Design the lower housing of a small immersed pump. It must guide at least 7 L/min into a delivery tube and also send a jet forward to stir the bath.

Datum: underside of the flat steel cover that closes it, on the shaft's axis; x right, y rear, in mm.

- Cover: M3 threads at radius 33.2, at 0, 120 and 240 degrees from x. The delivery tube, 7.5 bore, opens at (23, -17).
- Impeller: 45 across, from 1.5 to 9.5 below the datum, 3,000 rpm, anticlockwise from above. Its vanes start at 11 radius, and liquid comes to them from below.
- Tank floor: 21 below the datum.
- Heating and cooling coils start 8 above the datum, and the jet must pass under them.
- The pump lifts out through the cooling coil, so stay within 50 of the axis.

Pressure up to 0.2 bar; water or glycol, -20 to +120 °C. Make 1,500 a year.

Chamber, outlet and jet are awkward to machine but easy to mould, so this is one moulding in glass-filled PPS, which keeps its size and strength in hot water and glycol.

- **Chamber:** 56 mm across and 11 mm deep. The impeller has about 5 mm round it and 1.5 mm under it.
- **Inlet:** an 18 mm hole in the floor, inside the vane roots. The casing is 13 mm high and stands 8 mm off the tank floor. That gap offers π × 18 × 8 = 452 mm², more than the hole's 254 mm².
- **Outlet:** a 9 mm wide way leaves the chamber along a tangent, in the direction of rotation, and ends under the delivery tube.
- **Jet:** a channel 4 mm wide and deep at the top of the wall, running 8 mm forward from the chamber to end 36 mm from the axis. It lies below the datum, so the jet passes under the coils.
- **Moulding:** every hollow opens upward, so one core forms them without slides. Walls are about 2 mm, with 1 degree of draft and 6 in the jet.

The model, in CadQuery:

```python
"""Pump casing."""

import math
import cadquery as cq

CLEAR = {3: 3.4, 4: 4.5, 5: 5.5, 6: 6.6}  # clearance holes
PUMP_X = 6
PUMP_Y = 88
CHAMBER_D, CASING_H, CASING_WALL, INLET_D, EAR_R, EAR_D, EAR_T = 56, 13, 2, 18, 33.2, 7.6, 3
VOLUTE_W, VOLUTE_SWEEP = 9, 35
JET_W = 4
JET_H = 4
JET_DRAFT = 6
JET_REACH = 36
SUPPLY = (29, 71)

EARS = [(EAR_R * math.cos(math.radians(a)), EAR_R * math.sin(math.radians(a))) for a in (0, 120, 240)]
OUTLET = (SUPPLY[0] - PUMP_X, SUPPLY[1] - PUMP_Y)


def pump_rooms(grow, depth, taper=0, rounding=0):
    """The round chamber, and the tangential way from its rim to the supply tube."""
    a = math.atan2(OUTLET[1], OUTLET[0]) - math.radians(VOLUTE_SWEEP)
    r = (CHAMBER_D - VOLUTE_W - 1) / 2
    start = (r * math.cos(a), r * math.sin(a))
    dx, dy = OUTLET[0] - start[0], OUTLET[1] - start[1]
    width = VOLUTE_W + 2 * grow
    chamber = cq.Workplane("XY").circle(CHAMBER_D / 2 + grow).extrude(-depth, taper=taper)
    volute = (
        cq.Workplane("XY")
        .pushPoints([(start[0] + dx / 2, start[1] + dy / 2)])
        .slot2D(math.hypot(dx, dy) + width, width, math.degrees(math.atan2(dy, dx)))
        .extrude(-depth, taper=taper)
    )
    if rounding:
        chamber = chamber.faces("<Z").edges().fillet(rounding)
        volute = volute.faces("<Z").edges().fillet(rounding)
    return chamber.union(volute)


def pump_flange():
    ears = (
        cq.Workplane("XY")
        .polarArray(EAR_R - 3, 0, 360, 3)
        .slot2D(6 + EAR_D, EAR_D)
        .extrude(-EAR_T)
    )
    jet = (
        cq.Workplane("XY")
        .center(0, -JET_REACH / 2)
        .rect(JET_W + 2 * CASING_WALL + 2, JET_REACH)
        .extrude(-EAR_T)
    )
    return pump_rooms(CASING_WALL + 1, EAR_T).union(ears).union(jet)


def jet_way():
    """It stirs the bath: under both coils and along the floor to the front."""
    return (
        cq.Workplane("XY")
        .center(0, -(JET_REACH + 2) / 2)
        .rect(JET_W, JET_REACH + 2)
        .extrude(-JET_H, taper=JET_DRAFT)
    )


jet_wall = (
    cq.Workplane("XY", origin=(0, 0, -EAR_T))
    .center(0, -JET_REACH / 2)
    .rect(JET_W + 2 * CASING_WALL, JET_REACH)
    .extrude(EAR_T - JET_H - CASING_WALL, taper=1)
)
inlet = cq.Workplane("XY").circle(INLET_D / 2).extrude(-CASING_H)
screws = cq.Workplane("XY").pushPoints(EARS).circle(CLEAR[3] / 2).extrude(-EAR_T)

casing = (
    pump_flange()
    .union(pump_rooms(CASING_WALL, CASING_H, taper=1, rounding=1))
    .union(jet_wall)
    .cut(pump_rooms(0, CASING_H - CASING_WALL, taper=1, rounding=1))
    .cut(jet_way())
    .cut(inlet)
    .cut(screws)
)

result = casing
```
